A thumb piece for the release of a hot-swap power supply. The thumb pushes it left, toward a handle, with up to 20 N, and it moves about 4 mm.
Datum: x from the case's left side (case 50.5 mm wide), y back from the case's front edge, z from its underside.
- It sits on a steel blade, 1 mm thick, z 1 to 2, x 45.6 to 49.8, y −26 to −9, with 1.5 mm holes at x 47.7, y −22 and −13. Behind y −9 the steel widens leftward to x 43.5, and to x 41 at the case's face.
- At rest it must stay out of the space of a mains plug whose right side is at x 48.25 and whose underside is at z 2.
- Pressed, it must pass under a wire that slopes from z 18 at y −25 to z 14 at y −31.
- It must never work loose. Air up to 60 °C.
- 40,000 a year.

The blade lies under the plug while the thumb needs something beside it, so the grip has an L-shaped section. A ledge, z 0 to 2 and flush with the blade's top, runs under the plug. A shank rises from it at x 48.3, just clear of the plug's side.

I mould it straight onto the blade in PC-ABS. The plastic fills the two holes, which keeps it from sliding, with no screw or glue to work loose. Plain holes wouldn't lock it against tilting: the plugs would end flush with the blade's bare top and have no heads, and the shank laps the blade by only 1.5 mm. A thumb's 20 N at z 13 tilts the grip with 20 x 11.5 = 230 N·mm, which on a lever of about 1 mm would pry at that lap with some 230 N. So I ask the latch's designer to countersink both holes from above, at 90° to 2.5 mm, and the plastic forms heads flush with the blade's top. They hold the ledge up at x 47.7, 2.1 mm from the blade's right edge. Even with the whole moment on them that is 230 / 2.1 = 110 N, or 55 N on each plug of 1.77 mm²: 31 N/mm², where PC-ABS bears about 40 at 60 °C. The ledge under the blade is only 1 mm thick and too weak in bending to pass on all of it, so the lap still carries part. The first mouldings are to be pushed with 20 N at 60 °C, to see that heads and lap hold together.

From y −16 forward the shank flares outward to x 53.7, which gives the thumb a face to push on from the right. Above it a paddle, 2.2 thick at its root, tapers up to z 16, below the wire.

The flare would leave a thick lump that sinks as it cools. A pocket from below, 1.6 x 4 and 8.5 deep, cuts the thickest spot from 5.2 to about 3.7. That is still well over the 1.5 wall beside the pocket, so a shallow sink may show on the flare. With straight sides the plastic would shrink tight onto the pocket's thin core, so it has 0.5° of draft, which narrows it to 1.47 at its top. Its mouth starts 0.02 left of the blade's edge, so that the drafted core closes on the steel and leaves no film there. The shank has 1° of draft, and its front corners are rounded by 1.2.

The model, in FreeCAD:

```python
"""Latch grip. Moulded over the latch's blade: a ledge flush with it, a shank and a thumb paddle that flares outward."""

import math

import FreeCAD as App
import Part
from FreeCAD import Vector

WIDTH = 50.5
INLET_Y = -3
LEAF_T = 1
FOOT_Z, NOSE_X, NOSE_Y = 1, 43.5, -9
BLADE_X, BLADE_Y, KEY_Y, KEY_D = (45.6, 49.8), -26, (-22, -13), 1.5  # what the grip is moulded on
KEY_HEAD_D = 2.5  # countersinks in the blade's top; the plastic's heads in them resist tilting
GRIP_Z, LEDGE_Z, SHANK_Z, PADDLE_Z = 0, FOOT_Z + LEAF_T, 10, 16  # the paddle passes under the wire
LEDGE_X, SHANK_X, GRIP_Y = 44.6, 48.3, -4.5  # ledge and shank leave room for a C13 plug's body of 21 x 31
GRIP_CORE = (BLADE_X[1] - 0.02, 51.4), (-26, -22), (GRIP_Z, 8.5)  # pocket from below; the 0.02 leaves no film on the blade's edge
CORE_DRAFT = 0.5  # degrees
FLARE_Y, PADDLE_X, PADDLE_Y, PADDLE_T, TIP_Y = -16, 53.5, -23.5, 2.2, -31


def drafted_block(xs, ys, zs, draft):
    """A box between two values on each axis, which narrows upward."""
    inset = (zs[1] - zs[0]) * math.tan(math.radians(draft))
    # a wedge narrows along its y, which the rotation turns upward
    wedge = Part.makeWedge(
        xs[0], zs[0], -ys[1], -ys[1] + inset, xs[0] + inset,
        xs[1], zs[1], -ys[0], -ys[0] - inset, xs[1] - inset,
    )
    return wedge.rotated(Vector(0, 0, 0), Vector(1, 0, 0), 90)


def outline_corners(left):
    """Centre, radius and the two outward normals of each corner of the grip's outline, counterclockwise."""
    points = [
        Vector(left, BLADE_Y - 1.5),
        Vector(WIDTH - 1, TIP_Y),
        Vector(PADDLE_X + 0.3, PADDLE_Y - 0.5),
        Vector(WIDTH, FLARE_Y),
        Vector(WIDTH, GRIP_Y),
        Vector(left, GRIP_Y),
    ]
    radii = [1.2, 1.2, 1.2, 0, 0.5, 0.5]
    normals = []  # of the side that starts at each point
    for i, point in enumerate(points):
        side = points[(i + 1) % len(points)] - point
        normals.append(Vector(side.y, -side.x, 0).normalize())
    corners = []
    for i, (point, radius) in enumerate(zip(points, radii)):
        n1, n2 = normals[i - 1], normals[i]
        centre = point - (n1 + n2) * (radius / (1 + n1.dot(n2)))
        corners.append((centre, radius, n1, n2))
    return corners


def outline(left, z, inset=0):
    """The grip's rounded outline, from its left side to the flare, as a face at height z."""
    corners = outline_corners(left)
    lift = Vector(0, 0, z)
    edges = []
    for i, (centre, radius, n1, n2) in enumerate(corners):
        r = radius - inset
        first, last = centre + n1 * r + lift, centre + n2 * r + lift
        if abs(r) > 1e-6:
            middle = centre + (n1 + n2).normalize() * r + lift
            edges.append(Part.Arc(first, middle, last).toShape())
        next_centre, next_radius, next_n1, _ = corners[(i + 1) % len(corners)]
        next_first = next_centre + next_n1 * (next_radius - inset) + lift
        edges.append(Part.LineSegment(last, next_first).toShape())
    return Part.Face(Part.Wire(edges))


def drafted_outline(left, z0, z1, draft):
    """A solid on the grip's outline, which narrows upward."""
    inset = (z1 - z0) * math.tan(math.radians(draft))
    low, high = Vector(0, 0, z0), Vector(0, 0, z1)
    corners = outline_corners(left)
    faces = [outline(left, z0), outline(left, z1, inset)]
    for i, (centre, radius, n1, n2) in enumerate(corners):
        # conical corner
        slant = Part.LineSegment(centre + n1 * radius + low, centre + n1 * (radius - inset) + high).toShape()
        faces.append(slant.revolve(centre, n1.cross(n2), math.degrees(n1.getAngle(n2))))
        # flat side up to the next corner
        next_centre, next_radius, _, _ = corners[(i + 1) % len(corners)]
        a = centre + n2 * radius + low
        b = next_centre + n2 * next_radius + low
        c = next_centre + n2 * (next_radius - inset) + high
        d = centre + n2 * (radius - inset) + high
        faces.append(Part.Face(Part.makePolygon([a, b, c, d, a])))
    return Part.Solid(Part.Shell(faces))


def make_blade():
    """The part of the latch's flat foot that the grip is moulded on, with its countersunk key holes."""
    points = [
        Vector(NOSE_X, INLET_Y, FOOT_Z),
        Vector(NOSE_X, NOSE_Y, FOOT_Z),
        Vector(BLADE_X[0], NOSE_Y, FOOT_Z),
        Vector(BLADE_X[0], BLADE_Y, FOOT_Z),
        Vector(BLADE_X[1], BLADE_Y, FOOT_Z),
        Vector(BLADE_X[1], INLET_Y, FOOT_Z),
    ]
    blade = Part.Face(Part.makePolygon(points + points[:1])).extrude(Vector(0, 0, LEAF_T))
    x = sum(BLADE_X) / 2
    head_h = (KEY_HEAD_D - KEY_D) / 2  # 90 degree countersink
    for y in KEY_Y:
        blade = blade.cut(Part.makeCylinder(KEY_D / 2, LEAF_T, Vector(x, y, FOOT_Z)))
        blade = blade.cut(Part.makeCone(KEY_D / 2, KEY_HEAD_D / 2, head_h, Vector(x, y, FOOT_Z + LEAF_T - head_h)))
    return blade


def slot(a, b, thickness, z):
    """A slot's wire at height z, with its round ends centred on a and b."""
    a, b = a + Vector(0, 0, z), b + Vector(0, 0, z)
    tip = (b - a).normalize() * (thickness / 2)
    side = Vector(-tip.y, tip.x, 0)
    return Part.Wire([
        Part.LineSegment(a + side, b + side).toShape(),
        Part.Arc(b + side, b + tip, b - side).toShape(),
        Part.LineSegment(b - side, a - side).toShape(),
        Part.Arc(a - side, a - tip, a + side).toShape(),
    ])


ledge = outline(LEDGE_X, GRIP_Z).extrude(Vector(0, 0, LEDGE_Z - GRIP_Z))
shank = drafted_outline(SHANK_X, LEDGE_Z, SHANK_Z, 1)

heel = Vector(SHANK_X + PADDLE_T / 2 + 0.3, FLARE_Y - 2, 0)
toe = Vector(PADDLE_X - PADDLE_T / 2 - 0.4, PADDLE_Y, 0)
start = toe + (heel - toe) * 0.2
tip_t = PADDLE_T - 0.4
paddle = Part.makeLoft([slot(heel, toe, PADDLE_T, SHANK_Z), slot(start, toe, tip_t, PADDLE_Z)], True, True)

grip = ledge.fuse(shank).fuse(paddle).cut(drafted_block(*GRIP_CORE, CORE_DRAFT)).cut(make_blade())

result = grip.removeSplitter()
Part.show(result)
```
